A headrest slides up and down on a flat steel stem, 127 mm wide and 6.35 mm thick, behind the sheet-metal pan of a backrest. Two of these parts, one above the other, hold the stem against the pan's rear face. They fit between two upright ribs whose inner faces are 390.9 mm apart and which reach at least 19.5 mm back from the pan. An M8 hand screw at the middle of the upper one clamps the stem forward. Clamp or patient's head, whichever is greater, pushes back on that middle with up to 1.5 kN. At the ends of travel, screw heads standing 5 mm off the stem's back land on the part's upper or lower edge. The yearly need is 600 pieces.

A bar across the back with a shallow recess for the stem does the guiding, and the pan closes the recess. Cut by laser from 19.05 mm S355 plate, the recess comes with the outline and needs no milling. It is 127.5 mm wide and 6.75 deep, so the stem has 0.5 mm of play sideways and 0.4 in depth.

The bar is 18 mm deep, which stays inside the ribs, and spans from rib to rib, where it is welded; its two wings are welded to the pan as well. That leaves only the recess to bend. With hinged ends, 1.5 kN × 127.5 / 4 = 48 N m acts on the 11.25 mm web beside the thread, 233 mm³: 205 MPa, the reason for S355.

An M8 thread goes through the middle from behind. Both pieces have it, so they are interchangeable. The stop screws' heads meet the web squarely.

CAD program (CadQuery, mm):

```python
"""Stem guide. Spans from rib to rib"""

import cadquery as cq

T6 = 6.35
T10 = 9.53
T19 = 19.05
CHEEK_Y = 205.5
RIB_Y = CHEEK_Y - 0.5 - T10
STEM_W = 127

half = [(-T6 - 0.4, STEM_W / 2 + 0.25), (0, STEM_W / 2 + 0.25), (0, RIB_Y), (-18, RIB_Y)]
guide = (
    cq.Workplane("XY")
    .polyline(half + [(x, -y) for x, y in half[::-1]])
    .close()
    .extrude(T19 / 2, both=True)
    .faces("<X")
    .workplane(origin=(-18, 0, 0))
    .hole(8)
)

result = guide
```
